I need the member that ties the front side upright of our drinks kiosk to the rear one. Two sit at floor level and two under the roof, so we use 400 a year. The uprights are 40 mm square, and their facing sides are 1096.5 mm apart.

Measured from the front upright's face, floor cross members 40 mm high meet the lower rail's inner side at 358, 598 and 968 mm. The one at 358 mm has no castor and brings up to 700 N down. The next stands on a castor and holds the rail up, as does the front upright. Roof members meet the upper rail at 195 and 598 mm. The outer skin lies flat against the outer side. Indoor use, with frequent trucking.

The rail is a beam between the front upright and the cross member at 598 mm. Counting from the upright's centre line, that is a span of 618 mm with 700 N at 378 mm. The moment is 700 × 378 × 240 / 618 = 103 N m.

Box section 40 × 40 × 2 mm has a section modulus of about 3.5 cm³, so the stress is about 30 MPa, low for S235. The 40 mm size also lies flush with the uprights and with the cross members that meet it, so the skin and floor bear on flat faces. Where a wall lands on a flat, the joint is a plain fillet weld, or a corner weld where the upright ends level with the rail; where it lands on a neighbour's 4 mm corner radius, the weld fills the groove. Corner and groove welds are ground flush where skin, floor or roof lies on them.

It is sawn square to 1096.5 mm and has no holes: everything fixed to it is welded, and the roof sheet, which only lies on the upper pair, is screwed to the members across the roof. That lets one piece serve left and right, floor and roof, with nothing to fit the wrong way round. Powder coat goes on with the finished frame.

The part in build123d (millimetres):

```python
"""Side rail."""

import math
from collections import namedtuple
from functools import cache
from build123d import *

TAPPING_PILOT = 3.3  # for tapping screws of 4.2 in steel sheet
EDGE_BREAK = 0.3  # on the cut edges that a hand meets
HALF_W = 850
HALF_D = 650
TOP = 2000
SKIN = 1.5
SHEET = 2
TUBE, TUBE_WALL, TUBE_R, POST_DEPTH = 40, 2, 4, 20
IN_X, IN_Y = HALF_W - SKIN, HALF_D - SKIN
SIDE_X = IN_X - TUBE / 2
BAY_X, BAY_Y = IN_X - TUBE, IN_Y - TUBE  # inner faces of the outer tubes
POST_X = -704
FRONT_UPRIGHT_X = 708
SIDE_UPRIGHT_Y = -508
RIGHT_POST_Y = 390
FRONT_START, SIDE_START = POST_X + TUBE / 2, SIDE_UPRIGHT_Y + TUBE / 2
BASE_Z = 90  # underside of the frame
BASE_TOP = BASE_Z + TUBE
FLOOR_Z = BASE_TOP + SHEET
ROOF_Z = TOP - SKIN
SILL = 816
HEAD_Z = 1726
RIGHT_SILL = 660
PANE_LAP = 20
ROOF_SCREW_X = (-620, 0, 620)
DISPLAY_Z = 1445
STRIP_SCREWS = 19
STRIP_PITCH = 48
STRIP_ROWS = 20
Door = namedtuple("Door", "width height sill")
UPPER_DOOR, LOWER_DOOR = Door(894, 812, 861), Door(837, 561, 185)
REAR_DOOR = Door(BAY_X - TUBE / 2, UPPER_DOOR.sill + UPPER_DOOR.height - BASE_TOP, BASE_TOP)
UPPER_EDGE, LOWER_EDGE, RIGHT_EDGE = 526, SIDE_START + LOWER_DOOR.width, RIGHT_POST_Y - TUBE / 2  # y of the hinged edges
RIGHT_DOOR = Door(RIGHT_EDGE - SIDE_START, HEAD_Z - RIGHT_SILL - 2 * PANE_LAP, RIGHT_SILL + PANE_LAP)  # the right window opens for cleaning
PIVOT = 12
HINGE_GAP = 4
STAY_PIN = (240, 19)
STIFFENER_END = 45
SWITCH_PITCH = 44
SWITCH_OFF = 11
SWITCH_Z = 1450
LOWER_SWITCH_Y = -400
ARM_AT = Vector(170, -10, 340)
PEDESTAL_X = (90, 330)
PEDESTAL_T = 12
PEDESTAL_L = 300
DECK_Y = (-456, 604)
DECK_RAIL_X = (-152, 778)
DECK_SCREW_Y = (-400, -70, 50, 570)
DECK_BEARER_Y = (-330, -190, 190, 385, 540)
COUNTER_Z = 550
COUNTER_X = (-445, 800)
COUNTER_BAY = (-182, -161)  # x and y of the free corner of the sealer's bay
COUNTER_SCREW_X, COUNTER_BAY_SCREW_X = (-360, -160, 480, 720), (-360, -270)
SHELF_Z = LOWER_DOOR.sill + LOWER_DOOR.height + TUBE + SHEET
BRIDGE_Y, BRIDGE_Z, BRIDGE_LIP = (300, 500), 1080, 44
DUCT_DEPTH = 60
DUCT_X = (-300, 200)
RISER_TOP = 1690
CONTROLLER = (360, 400, 150)
CONTROLLER_FEET = [(x, y) for x in (-140, 140) for y in (-212, 212)]
BOX_X = 541
BOX_FEET = [(304, DECK_BEARER_Y[3]), (BOX_X, DECK_BEARER_Y[3]), (DECK_RAIL_X[1], DECK_BEARER_Y[3]), (DECK_RAIL_X[1], 490)]


def outline(*corners):
    """A face in XY through corners (x, y) or (x, y, radius)."""
    points, spans = [Vector(c[0], c[1]) for c in corners], []
    for k, (p, corner) in enumerate(zip(points, corners)):
        radius = corner[2] if len(corner) > 2 else 0
        a, b = (points[k - 1] - p).normalized(), (points[(k + 1) % len(points)] - p).normalized()
        half = math.radians(a.get_angle(b)) / 2
        back = radius / math.tan(half) if radius else 0
        spans.append((p + a * back, p + (a + b).normalized() * (radius / math.sin(half) - radius) if radius else None, p + b * back))
    edges = [Edge.make_three_point_arc(*s) for s in spans if s[1]]
    edges += [Edge.make_line(s[2], t[0]) for s, t in zip(spans, spans[1:] + spans[:1]) if (s[2] - t[0]).length > 1e-6]
    face = Face(Wire(edges))
    return face if face.normal_at().Z > 0 else -face


def rect(x0, x1, y0, y1, radius=0):
    return outline((x0, y0, radius), (x1, y0, radius), (x1, y1, radius), (x0, y1, radius))


def centred(width, height, radius=0, at=(0, 0)):
    return rect(at[0] - width / 2, at[0] + width / 2, at[1] - height / 2, at[1] + height / 2, radius)


def disc(diameter, at=(0, 0)):
    return Face(Wire.make_circle(diameter / 2, Plane((*at, 0))))


HERE = Location()
SIDE_ON = Location(Plane.YZ)


def raise_(sketches, z0, z1, at=HERE, mode=Mode.ADD):
    """Extrudes sketches from z0 to z1 of a frame."""
    sketches = sketches if isinstance(sketches, list) else [sketches]
    extrude([at * Pos(0, 0, z0) * s for s in sketches], z1 - z0, dir=Plane(at).z_dir, mode=mode)


def sink(sketches, z0, z1, at=HERE):
    raise_(sketches, z0, z1, at, Mode.SUBTRACT)


def holes(diameter, points, z0, z1, at=HERE):
    sink([disc(diameter, p) for p in points], z0, z1, at)


PIVOT_OFF = HALF_W - PIVOT - SIDE_X
SIDE_L, COUNTER_RAIL_Z = BAY_Y - SIDE_START, COUNTER_Z - SHEET - TUBE / 2
STILE_L, STIFFENER_L = (door.height - 2 * STIFFENER_END for door in (RIGHT_DOOR, REAR_DOOR))
STRIP_SPOTS = [((-1) ** k * STRIP_ROWS / 2, STILE_L / 2 + STRIP_PITCH * (k - (STRIP_SCREWS - 1) / 2)) for k in range(STRIP_SCREWS)]
BEARER_X = (DECK_RAIL_X[0] + TUBE / 2, DECK_RAIL_X[1] - TUBE / 2)
PEDESTAL_ENDS = [(sum(PEDESTAL_X) + s * PEDESTAL_L) / 2 for s in (-1, 1)]
DISPLAY_POST_Z = DISPLAY_Z - 90
Member = namedtuple("Member", "length holes depth", defaults=((), TUBE))


def switch_pilots(along, side, through):
    return [(along + s * SWITCH_PITCH / 2, side * SWITCH_OFF, TAPPING_PILOT, through) for s in (-1, 1)]


def pilots(places, start=0):
    return [(place - start, 0, TAPPING_PILOT, False) for place in places]


def door_holes(edge, toward_lock, outward=1):
    """For the rivet nuts of a door's pivot and of its stay."""
    pivot = edge + toward_lock * (HINGE_GAP + PIVOT)
    return [(pivot, outward * PIVOT_OFF, 9, True), (pivot + toward_lock * STAY_PIN[0], outward * (PIVOT_OFF - STAY_PIN[1]), 9, False)]


MEMBERS = {
    "Upright": Member(ROOF_Z - BASE_Z),
    "Window post": Member(ROOF_Z - BASE_Z, depth=POST_DEPTH),
    "Front rail": Member(FRONT_UPRIGHT_X - TUBE / 2 - FRONT_START),
    "Side rail": Member(SIDE_L),
    "Cross rail": Member(2 * BAY_X),
    "Roof rail": Member(2 * BAY_X, pilots(ROOF_SCREW_X, -BAY_X)),
    "Front roof rail": Member(FRONT_UPRIGHT_X - TUBE / 2 - FRONT_START, pilots(ROOF_SCREW_X, FRONT_START)),
    "Rear door rail": Member(2 * BAY_X, door_holes(0, 1) + door_holes(2 * BAY_X, -1)),
    "Upper door rail": Member(SIDE_L, door_holes(UPPER_EDGE - SIDE_START, -1)),
    "Lower door rail": Member(SIDE_L, door_holes(LOWER_EDGE - SIDE_START, -1) + switch_pilots(LOWER_SWITCH_Y - SIDE_START, -1, True)),
    "Right door rail": Member(SIDE_L, door_holes(RIGHT_EDGE - SIDE_START, -1, -1) + switch_pilots(LOWER_SWITCH_Y - SIDE_START, 1, True)),
    "Stub": Member(SIDE_UPRIGHT_Y - TUBE / 2 + BAY_Y),
    "Mullion": Member(HEAD_Z - SILL - 2 * PANE_LAP),
    "Rear post": Member(REAR_DOOR.height, switch_pilots(SWITCH_Z - BASE_TOP, 1, True)),
    "Door jamb": Member(UPPER_DOOR.height, switch_pilots(SWITCH_Z - UPPER_DOOR.sill, 1, False)),
    "Right post": Member(RIGHT_DOOR.height),
    "Door stile": Member(STILE_L, [(z, -x, TAPPING_PILOT, False) for x, z in STRIP_SPOTS], POST_DEPTH),
    "Door stiffener": Member(STIFFENER_L, depth=POST_DEPTH),
    "Pedestal leg": Member(ARM_AT.Z - PEDESTAL_T - BASE_TOP),
    "Deck leg": Member(ARM_AT.Z - TUBE - FLOOR_Z),
    "Deck rail": Member(DECK_Y[1] - DECK_Y[0] - 16, pilots([*DECK_SCREW_Y, *(y for _, y in BOX_FEET[2:])], DECK_Y[0] + 8)),
    "Deck bearer": Member(BEARER_X[1] - BEARER_X[0], pilots([x for x, _ in BOX_FEET[:2]], BEARER_X[0]), POST_DEPTH),
    "Left seam bearer": Member(PEDESTAL_ENDS[0] - BEARER_X[0], depth=POST_DEPTH),
    "Right seam bearer": Member(BEARER_X[1] - PEDESTAL_ENDS[1], depth=POST_DEPTH),
    "Controller plinth": Member(CONTROLLER[0], pilots([x for x, y in CONTROLLER_FEET if y > 0], -CONTROLLER[0] / 2), POST_DEPTH),
    "Bridge bearer": Member(BRIDGE_Y[1] - BRIDGE_Y[0] - 4 * SHEET),
    "Cable duct": Member(DUCT_X[1] - DUCT_X[0], depth=DUCT_DEPTH),
    "Cable riser": Member(RISER_TOP - BRIDGE_Z + BRIDGE_LIP, depth=DUCT_DEPTH),
    "Counter leg": Member(COUNTER_RAIL_Z - TUBE / 2 - FLOOR_Z),
    "Counter rail": Member(COUNTER_X[1] - COUNTER_X[0], pilots(COUNTER_SCREW_X, COUNTER_X[0])),
    "Sealer rail": Member(COUNTER_BAY[0] - COUNTER_X[0], pilots(COUNTER_BAY_SCREW_X, COUNTER_X[0])),
    "Shelf leg": Member(SHELF_Z - SHEET - TUBE - FLOOR_Z),
    "Shelf rail": Member(2 * BAY_Y - TUBE),
    "Rear shelf rail": Member(BAY_X + TUBE / 2),
    "Display post": Member(ROOF_Z - TUBE - DISPLAY_POST_Z),
}


@cache
def make_member(name):
    member = MEMBERS[name]
    with BuildPart() as part:
        raise_(centred(TUBE, member.depth, TUBE_R) - centred(TUBE - 2 * TUBE_WALL, member.depth - 2 * TUBE_WALL, TUBE_R - TUBE_WALL), 0, member.length, SIDE_ON)
        if name in ("Upright", "Window post"):  # their lower ends lie open under the cabinet
            chamfer(part.faces().sort_by(Axis.X)[0].edges(), EDGE_BREAK)
        for x, y, diameter, through in member.holes:
            holes(diameter, [(x, y)], TUBE / 2, -TUBE / 2 * through)
    return part.part


result = make_member('Side rail')
```
